- Seals the gap between a fixed ring gear and the handwheel that turns in front of it. Grease must stay in, and grinding grit out.
- Datum: the ring gear's flat front face.
- Handwheel: its flat iron back runs 3.0 mm in front of the datum, wider than the gear on all sides.
- Housing: a bore of 96 mm surrounds the gear and stands 1 mm in front of the datum.
- Gear: its tooth spaces reach out to 86.5 mm in diameter, and must stay open.
- Motion: by hand, both ways, a few turns at a time. The crank's radius is 50 mm and the operator may need 40 N at most for the whole feed, so drag must be slight.
- One for each machine, 200 a year.

The seal has to touch a turning face lightly and last among grit. Felt does this: it soaks up grease, holds dust in its fibres and gives way under slight pressure.

It is a flat ring 3.2 mm thick in a gap of 3.0 mm. The squeeze of 0.2 mm keeps it on the handwheel but adds little drag.

The outside is 95.8 mm, so it drops into the 96 mm bore. The 1 mm of housing that stands in front of the gear centres it, but a round bore can't stop the wheel from dragging it round: the glue does that. The inside is 88 mm, which leaves 0.75 mm between the felt and the ends of the tooth spaces. A band 3.9 mm wide remains, and it is glued to the ring gear.

Cutting by laser needs no die, which suits 200 pieces a year.

CAD program (FreeCAD, mm):

```python
"""Gear felt."""

import FreeCAD as App
import Part
from FreeCAD import Vector

RING_D = 96
GEAR_FELT = (88, RING_D - 0.2, 3.2)

hole, outside, t = GEAR_FELT
felt = Part.makeCylinder(outside / 2, t).cut(Part.makeCylinder(hole / 2, t))

result = felt
Part.show(result)
```
